The shell round a robot's left upper arm. A steel tube inside carries the load.

- Datum: axis of the arm tube, at the height of the shoulder bar's middle.
- Tube: 22 mm, from 26 mm below the datum downward. It bends forward at 55 mm radius to a level axis 185 mm down.
- Steel lug on the tube's top: 26 mm front to back, 8 thick, up to 21 above the datum. Two M8 screws, 11 mm above and below the datum, are driven from outside.
- Shoulder bar: 30 x 40 mm, ends 13.5 mm inboard, with a weld 1.5 mm proud round its end. A 29 x 39 mm end plate fills the gap to the lug.
- Shoulder cap: inner half axes 63 x 51 x 77 mm, centred 19.5 inboard and 21 below. Two 13.4 mm posts inside it, in line with the M8 screws, reach through the shell; their magnets cling to the screw heads.
- Forearm shell: leaves 52 mm of width from 162 mm down.
- Torso wall: 26.5 mm inboard.
- The shell slides on from above, over the lug. 120 a year.

The shell must pass over a lug wider than the tube, let a bend out at the front and still sit firmly. Such a mix of slots and seats suits sintered PA12, which needs no tool. It is painted black.

The wall is 2 mm. The arm is about 50 mm wide at the elbow, inside the forearm's 52, and ends above in a ball that fits under the shoulder cap.

An 8 mm thick collar, 96 mm below the datum, sits on the straight part of the tube. Its bore leaves 0.5 mm for glue, and four small ribs centre the tube. The lower end has a bore too, through which the tube enters.

A slot through collar and lower end, 0.5 mm larger than the lug on each side, lets it pass. A 24 mm wide opening at the front lets the bend out.

At the shoulder a 36 x 46 mm opening clears the bar by 3 mm and its weld by 1.5. Two 14 mm holes admit the M8 screws' 13 mm heads, and then the cap's 13.4 mm posts with 0.3 mm to spare all round; the cap hides them.

The part in build123d (millimetres):

```python
"""Left upper arm.

The origin is the robot's, on the floor between its wheels; z is up, the robot faces -y and its left is +x.
The brief's datum lies at x = 145.5, y = 0, z = 1160.
"""

import functools
import math
from bisect import bisect
from itertools import accumulate
from build123d import *

HEAVY = 7.94
PLATE_T = 9.53
SPACER_L = 21
SPINE_W = 40
BOX_R = 3
BAR_Z = 1160
BAR_W = 30
BAR_H = 40
BAR_L = 112
BAR_END_X = SPINE_W / 2 + BAR_L
BEAD_ROOM = 3  # round the bar, in the upper arm: the bar end's weld stands 1.5 proud at most
ARM_D = 22
ARM_PITCH = 22
ELBOW_R = 55
ARM_X = BAR_END_X + PLATE_T + HEAVY / 2
LUG_W = 26
ARM_KEY_HOLE = 14
CARRIER_Z = 1000
ARM_Z = CARRIER_Z - SPACER_L - HEAVY / 2
WALL = 3
PRINT_WALL = 2
BOND = 0.1
FILL, LEAD_IN, CRUSH_RIB = 0.5, 1, 2  # the gap that polyurethane adhesive fills on coated tubes and on the free side of formed sheet; those bores' chamfer, and their ribs' width
SHOULDER_X, SHOULDER_Z, SHOULDER = 126, 1139, (66, 54, 80)  # centre and half axes of the cap
BALL_ZONE = [(120, 1141), (200, 1066), (200, 1240), (120, 1240)]
UPPER_ARM = [(944, 130, 162, -16, 16, 2.2), (951, 124, 168, -23, 23, 2.3), (973, 121, 171, -27, 27, 2.4), (1020, 121, 171, -28, 28, 2.4), (1090, 121, 173, -31, 31, 2.5), (1150, 121, 174, -33, 33, 2.5)]


def ring_of(s, u0, u1, v0, v1, n):
    """Evenly spaced points on a rounded outline across the axis at s."""
    def spot(t):
        c, d = math.cos(t), math.sin(t)
        r = (abs(c) ** n + abs(d) ** n) ** (-1 / n)
        return Vector((u0 + u1 + (u1 - u0) * r * c) / 2, (v0 + v1 + (v1 - v0) * r * d) / 2, s)
    return [spot(k * math.pi / 10) for k in range(3, 23)]


def section(points):
    return Wire([Edge.make_spline(points, periodic=True, parameters=list(range(len(points) + 1)))])


def even(rows, low, high, count):
    """Rows at even steps from low to high, on curves that pass through the given ones and never overshoot them."""
    steps = [math.hypot(b[0] - a[0], max(abs(v - u) for u, v in zip(a[1:5], b[1:5]))) for a, b in zip(rows, rows[1:])]
    rates = [[(v - u) / h for u, v in zip(a, b)] for a, b, h in zip(rows, rows[1:], steps)]
    slopes = [rates[0], *([2 * p * q / (p + q) if p * q > 0 else 0 for p, q in zip(a, b)] for a, b in zip(rates, rates[1:])), rates[-1]]
    run = [0, *accumulate(steps)]

    def row(s):
        k = min(bisect(run, s) - 1, len(steps) - 1)
        h, t = steps[k], (s - run[k]) / steps[k]
        return [(1 + 2 * t) * (1 - t) ** 2 * a + t * (1 - t) ** 2 * h * p + t * t * (3 - 2 * t) * b + t * t * (t - 1) * h * q for a, b, p, q in zip(rows[k], rows[k + 1], slopes[k], slopes[k + 1])]

    spots = [run[-1] * k / 400 for k in range(401)]
    first, last = (min(spots, key=lambda s: abs(row(s)[0] - level)) for level in (low, high))
    fine = [row(first + (last - first) * k / (count - 1)) for k in range(count)]
    return [[low, *fine[0][1:]], *fine[1:-1], [high, *fine[-1][1:]]]


def at_level(line, s):
    k = min(max(bisect([p.Z for p in line], s) - 1, 0), len(line) - 2)
    return line[k] + (line[k + 1] - line[k]) * ((s - line[k].Z) / (line[k + 1].Z - line[k].Z))


@functools.cache
def lofted(rows, inset, start, end):
    rings = [ring_of(*row) for row in even(rows, rows[0][0] + start, rows[-1][0] - end, 60 if len(rows) > 3 else 5)]
    if inset:  # each point moves along the skin's normal, so that the wall is even
        fine = [ring_of(*row) for row in even(rows, rows[0][0], rows[-1][0], 120)]
        near = list(zip(fine[:1] + fine, fine, fine[1:] + fine[-1:]))
        lines = [[here[j] + (above[j] - below[j]).cross(here[(j + 1) % 20] - here[j - 1]).normalized() * inset for below, here, above in near] for j in range(20)]
        rings = [[at_level(line, ring[0].Z) for line in lines] for ring in rings]
    return Solid.make_loft([section(ring) for ring in rings])


def body(rows, inset=0, start=0, end=0, at=Plane.XY):
    """A smooth solid through the rows, so far inside them; start and end move its end faces inward."""
    return at * lofted(tuple(rows), inset, start, end)


def block(x0, x1, y0, y1, z0, z1):
    return Solid.make_box(x1 - x0, y1 - y0, z1 - z0, Plane((x0, y0, z0)))


def rod(start, way, d, length):
    return Solid.make_cylinder(d / 2, length, Plane(start, z_dir=way))


def glue_seat(mouth, way, d, length):
    """The room for a tube of that diameter: a bore with a lead-in, whose four crush ribs centre the tube in its glue."""
    place, lead = Plane(mouth, z_dir=way), LEAD_IN + FILL - BOND
    ribs = [place * block(-d, d, -CRUSH_RIB / 2, CRUSH_RIB / 2, 0, length).rotate(Axis.Z, angle) for angle in (45, -45)]
    return rod(mouth, way, d + 2 * FILL, length).cut(*ribs) + rod(mouth, way, d + 2 * BOND, length) + Solid.make_cone(d / 2 + BOND + lead, d / 2 + BOND, lead, place)


def prism(outline, grow=0, y0=-200, y1=200):
    """An outline in x and z, as corners or a wire, drawn out along y."""
    wire = outline if isinstance(outline, Wire) else Wire.make_polygon(outline)
    wire = wire.offset_2d(grow, kind=Kind.INTERSECTION) if grow else wire
    return Solid.extrude(Plane.XZ.offset(-y0) * Face(wire), (0, y1 - y0, 0))


def shoulder_body(inset=0):
    a, b, c = (half - inset for half in SHOULDER)
    ball = Solid.make_sphere(1).rotate(Axis.Z, 180)
    return ball.transform_geometry(Matrix([[a, 0, 0, SHOULDER_X], [0, b, 0, 0], [0, 0, c, SHOULDER_Z]]))


UP = (0, 0, 1)
LEFT = (1, 0, 0)


@functools.cache
def make_left_upper_arm():
    inner = BALL_ZONE[0][0]
    seat, below = 1064, UPPER_ARM[0][0] - 1
    collar = block(100, 200, -50, 50, seat, seat + 8)
    with BuildPart() as arm:
        add(shoulder_body(WALL + BOND) & prism(BALL_ZONE))
        add(body(UPPER_ARM))
        add(((shoulder_body(WALL + PRINT_WALL + 0.3) & prism(BALL_ZONE, -PRINT_WALL - 1)) + body(UPPER_ARM, PRINT_WALL, start=WALL)) - collar, mode=Mode.SUBTRACT)
        add([glue_seat((ARM_X, 0, z), UP, ARM_D, 20) for z in (UPPER_ARM[0][0], seat)], mode=Mode.SUBTRACT)  # the lower bore lets the arm tube in; the collar's is bonded on it
        add(block(ARM_X - HEAVY / 2 - FILL, ARM_X + HEAVY / 2 + FILL, -LUG_W / 2 - FILL, LUG_W / 2 + FILL, below, seat + 10), mode=Mode.SUBTRACT)  # lets the lug pass
        add(block(ARM_X - ARM_D / 2 - 1, ARM_X + ARM_D / 2 + 1, -50, 0, below, ARM_Z + ELBOW_R / 2), mode=Mode.SUBTRACT)  # lets its bend out
        with BuildSketch(Plane.YZ.offset(inner - 1)):  # it passes over the bar end and its weld
            with Locations((0, BAR_Z)):
                RectangleRounded(BAR_W + 2 * BEAD_ROOM, BAR_H + 2 * BEAD_ROOM, BOX_R)
        extrude(amount=BAR_END_X + BEAD_ROOM - inner + 1, mode=Mode.SUBTRACT)
        add([rod((ARM_X + 4, 0, BAR_Z + k * ARM_PITCH / 2), LEFT, ARM_KEY_HOLE, 60) for k in (1, -1)], mode=Mode.SUBTRACT)  # to reach the screws; under the cap
    return arm.part


result = make_left_upper_arm()
```
